Four small air slides on the gripper lower suction cups onto cardboard sheets. Each needs an arm that holds its cup out to one side, clear of the cylinder: 2,000 arms a year.

Measure from the slide's axis. The arm goes under the slide's end block, which reaches 45.5 out and has two M8 threads at ±18 in line with the cup. The cup's stem has an M16 x 1 thread and stands at 88, parallel to the stroke; its shoulder comes up against the arm from below. The slide can press the cup down with 240 N, and the cup can pull with 80 N at most. The arm rides on a robot, so keep it light.

A flat bar does the job: 6061 aluminium, 8 mm thick and 30 mm wide with round ends, 146 mm long overall, laser-cut from plate.

Pressing is the hard case. The cup pushes the arm up against the edge of the end block, on a lever of 88 − 45.5 = 42.5 mm. That is 10.2 N m on a section modulus of 320 mm³, or 32 MPa. When the cup pulls, the two M8 screws take it, and the stress is lower.

The stem screws straight into the arm. Eight millimetres give its M16 x 1 thread eight turns, and the 30 mm width leaves 7 mm of metal on each side of it. The two holes for the screws are 9 mm. The arm has no left or right hand, so one piece serves all four places.

CAD program (build123d, mm):

```python
"""Cup arm."""

import math
from typing import NamedTuple
from build123d import *

LEAD_IN = 1
PITCH = {4: 0.7, 5: 0.8, 6: 1, 8: 1.25, 10: 1.5, 12: 1.75, 16: 2, 20: 2.5, 24: 3}
CLEAR = {4: 4.5, 5: 5.5, 6: 6.6, 8: 9, 10: 11, 12: 13.5, 16: 17.5, 20: 22}
CUP_REACH = 88
CUP_ARM = (30, 8)


def polar(length, angle, centre=(0, 0)):
    return centre[0] + length * math.cos(math.radians(angle)), centre[1] + length * math.sin(math.radians(angle))


def circle_of(count, diameter, start=0, z=0):
    return [Pos(*polar(diameter / 2, start + 360 * k / count), z) for k in range(count)]


class Drilling(NamedTuple):
    """A drilled hole, tapped if it has a pitch. Its place is its mouth, with z out of the metal."""
    at: Location
    d: float
    depth: float
    pitch: float = 0
    through: bool = False
    reamed: bool = False

    @property
    def drill(self):
        return round(self.d - (0.5 if self.reamed else self.pitch) + 0.01, 1)

    @property
    def drill_depth(self):
        return self.depth + (1 if self.through else 3 * self.pitch)


def tapped(places, d, depth, through=False, pitch=None):
    return [Drilling(at, d, depth, pitch or PITCH[d], through) for at in places]


def drilled(places, d, depth):
    return [Drilling(at, d, depth, through=True) for at in places]


def turned(*profile):
    """A solid of revolution about z through points (radius, z)."""
    with BuildPart() as part:
        with BuildSketch(Plane.XZ):
            Polygon(*profile, align=None)
        revolve(axis=Axis.Z)
    return part.part


def hole_room(hole):
    r, core, deep = hole.d / 2, hole.drill / 2, hole.drill_depth
    if hole.through:
        return hole.at * turned((0, -deep), (r, -deep), (r, 1), (0, 1))
    thread = [(core, -hole.depth), (r, -hole.depth)] if hole.pitch else [(r, -deep)] * hole.reamed
    return hole.at * turned((0, -deep - core / math.tan(math.radians(59))), (core, -deep), *thread, (r, 1), (0, 1))


def seat_room(seat):
    mouth = seat.bores[0][0] / 2 + LEAD_IN
    points, top = [(0, 1), (mouth, 1), (mouth, 0)], LEAD_IN
    for d, depth in seat.bores:
        points += [(d / 2, -top), (d / 2, -depth)]
        top = depth
    return seat.at * turned(*points, (0, -top))


def machined(blank, seats=(), holes=()):
    """The blank with its seats bored and its holes drilled."""
    with BuildPart() as part:
        add(blank)
        for seat in seats:
            if seat.bores:
                add(seat_room(seat), mode=Mode.SUBTRACT)
        if holes:
            add([hole_room(hole) for hole in holes], mode=Mode.SUBTRACT)
    return part.part


def slot(a, b, width, z):
    with BuildPart() as part:
        with BuildSketch(Plane.XY.offset(min(z))):
            SlotCenterPoint(((a[0] + b[0]) / 2, (a[1] + b[1]) / 2), b, width)
        extrude(amount=abs(z[1] - z[0]))
    return part.part


LIFT_SCREW_X = 18
CUP_ARM_HOLES = tapped([Pos(CUP_REACH, 0, CUP_ARM[1])], 16, CUP_ARM[1], True, 1)


def cup_arm_blank():
    return machined(slot((-28, 0), (CUP_REACH, 0), CUP_ARM[0], (0, CUP_ARM[1])), holes=drilled(circle_of(2, 2 * LIFT_SCREW_X, 0, CUP_ARM[1]), CLEAR[8], CUP_ARM[1]))


blank = cup_arm_blank()
seats = ()
holes = CUP_ARM_HOLES

with BuildPart() as part:
    add(blank)
    for seat in seats:
        if seat.bores:
            add(seat_room(seat), mode=Mode.SUBTRACT)
    if holes:
        add([hole_room(hole) for hole in holes], mode=Mode.SUBTRACT)

result = part.part
```
